- When a 57 kg humanoid falls or lies on its back, this piece and two bars behind the chest touch the floor. It keeps the hips' plugs and cables clear.
- It stands on the rear edge of a V-shaped pelvis. The edge is a flat band 10 mm wide, 68 mm behind the pelvis's middle. The V's arms rise at 55° to the horizontal, and the band's middle passes 49 mm from the waist's roll axis, which runs fore and aft.
- M4 threads in the edge at x = ±33.3, z = −37.9 and at x = ±59.6, z = −0.3 from the axis.
- Near the foot of the V two clips, screwed on at x = ±6, z = −58, hold 6 mm cables at x = ±15. The cables run up and down past the edge there and must not be pinched.
- A guard round each hip's drive begins 3 mm outside the V's arms and reaches 8 mm behind the edge.
- The floor must stay at least 35 mm from the edge.
- Lying still, it bears about half the weight, 280 N. Falls add shocks of unknown size.
- 100 needed a year.

A shock of unknown size calls for a thick, tough piece rather than a thin shell. I make it a solid V of PA12, printed from powder, which needs no tool for 100 a year and can be replaced after a bad fall.

The band is 14 mm wide, 2 mm more than the metal edge on each side. On the outside that leaves 1 mm to the hips' guards. It is 38 mm high, which gives the 35 mm asked for with a little over. The rim at the floor is rounded to 3 mm.

At the foot of the V an arch, 48 mm wide and 26 mm high, clears the clips and lets both cables run through. A 12 mm roof closes it, so the V stays in one piece.

Four M4 screws go down deep wells and clamp only 4 mm of plastic. Their heads lie 30 mm below the surface that strikes the floor.

The part in CadQuery (millimetres):

```python
"""Pelvis bumper. It stands on the V's rear edge. On its back the robot lies on it and on the roll bars, and the hips' plugs, clips and cables stay off the floor.
Here y is up, the brief's z, and z points backward from the edge. x = y = 0 is the waist's roll axis"""

import math
import cadquery as cq


def cos(degrees):
    return math.cos(math.radians(degrees))


def sin(degrees):
    return math.sin(math.radians(degrees))


def both(half):
    """The corners of a symmetric outline from those of its one half."""
    return [*half, *((-u, v) for u, v in reversed(half) if u)]


CLEARANCE = {2: 2.4, 3: 3.4, 4: 4.5, 5: 5.5, 6: 6.6}
COUNTERBORE = {2: 4.4, 3: 6.2, 4: 8, 5: 9.5, 6: 11}
HIP_SLANT = 35
V_INSIDE = 44
V_OUTSIDE = 54
BUMPER, BUMPER_TOP, BUMPER_ARCH, BUMPER_SCREWS = 38, 46, (24, 26), (-12, 34)  # its height, its ends up the V, the arch over the clips, its screws up the V


def on_v(out, up):
    """A corner of the pelvis, so far out along the hip's axis and so far up its slope."""
    return (out * cos(HIP_SLANT) + up * sin(HIP_SLANT), up * cos(HIP_SLANT) - out * sin(HIP_SLANT))


BUMPER_SPOTS = both([on_v((V_INSIDE + V_OUTSIDE) / 2, up) for up in BUMPER_SCREWS])

outside, inside, (half, high) = V_OUTSIDE + 2, V_INSIDE - 2, BUMPER_ARCH
corners = [(0, -outside / sin(HIP_SLANT)), on_v(outside, BUMPER_TOP), on_v(inside, BUMPER_TOP), (0, -inside / sin(HIP_SLANT))]

# the V, its corners rounded, then its rear rim
bumper = cq.Workplane("XY").polyline(both(corners)).close().extrude(BUMPER)
for (u, v), radius in ((corners[0], 14), (corners[3], 20)):
    bumper = bumper.edges("|Z").edges(cq.selectors.NearestToPointSelector((u, v, BUMPER / 2))).fillet(radius)
bumper = bumper.edges("|Z").filter(lambda e: e.Center().y > 0).fillet(5)
bumper = bumper.faces(">Z").edges().fillet(3)

# the arch over the clips
arch = cq.Workplane("XZ").rect(2 * half, 2 * high).extrude(100).edges("|Y").fillet(10)
bumper = bumper.cut(arch)

# the screws, 4 mm of grip under their heads
bumper = (
    bumper.faces(">Z")
    .workplane(origin=(0, 0, BUMPER))
    .pushPoints(BUMPER_SPOTS)
    .cboreHole(CLEARANCE[4], COUNTERBORE[4], BUMPER - 4)
)

result = bumper
```
